Where a servo motor's encoder lead leaves its plastic cover, water must be kept out to IP65, both along the 6.5 mm round jacket and under the clamp piece that is screwed on over it. With the lead's axis as datum, the cover's flat face is 23 mm wide and 18.7 mm long, begins 10 mm in front of the axis, and has a 9 mm hole for the lead. The clamp stops 1 mm above the face on two round collars of 4 mm, 16 mm apart across the lead. Its underside has a conical recess around the lead, 9.3 mm narrowing to 7.9 mm over 1.6 mm. A ferrule on the jacket pulls against this part from below. It sees about 90 °C and some oil, and 60,000 are used yearly.

One piece seals both paths: a flat pad for the joint and a cone for the lead. Nitrile rubber stands oil and this temperature, and it is pressed in a mould that parts at the flat underside.

The pad is 22.4 × 17.7 mm, just inside the face. At 1.35 mm thick it is squeezed to 1 mm, or 26%, before the clamp's collars reach the cover. Two 4 mm holes let those collars through and keep the pad in place.

Round the lead stands a cone 1.6 mm high, 9.6 mm across at its foot and 8.2 mm at its top. That is 0.3 mm larger in diameter than the clamp's recess, so as the screws draw down, the recess closes the rubber inward. The bore is 6 mm on a jacket of 6.5 mm, so it already grips before clamping. Under a pull, the ferrule presses the pad toward the clamp.

The part in build123d (millimetres):

```python
"""Outlet seal."""

import math
from build123d import *

LEAD, EDGE = 0.5, 0.3  # the pad's margins inside the face: at front and rear, and at each side
HUMP_W, HUMP_RIDGE, HUMP_SLOPE = 23, 16.2, 30
HUMP_FACE = HUMP_RIDGE / math.cos(math.radians(HUMP_SLOPE))
OUTLET_AT = 10
OUTLET_SCREWS = 16
OUTLET_EDGE_R = 0.6
OUTLET_COLLAR_D = 4  # stops the seal's squeeze
SEAL_T = 1.35
SEAL_CONE = (9.6, 8.2)
SEAL_CONE_H = 1.6
LEAD_D = 6.5
LEAD_GRIP = 0.5
LOW = (Align.CENTER, Align.CENTER, Align.MIN)

with BuildPart() as seal:
    with BuildSketch():
        with Locations((0, HUMP_FACE / 2 - OUTLET_AT)):
            RectangleRounded(HUMP_W - 2 * EDGE, HUMP_FACE - 2 * LEAD, 2 * OUTLET_EDGE_R)
    extrude(amount=SEAL_T)
    with Locations((0, 0, SEAL_T)):
        Cone(SEAL_CONE[0] / 2, SEAL_CONE[1] / 2, SEAL_CONE_H, align=LOW)
    Hole((LEAD_D - LEAD_GRIP) / 2)
    with GridLocations(OUTLET_SCREWS, 0, 2, 1):
        Hole(OUTLET_COLLAR_D / 2)

result = seal.part
```
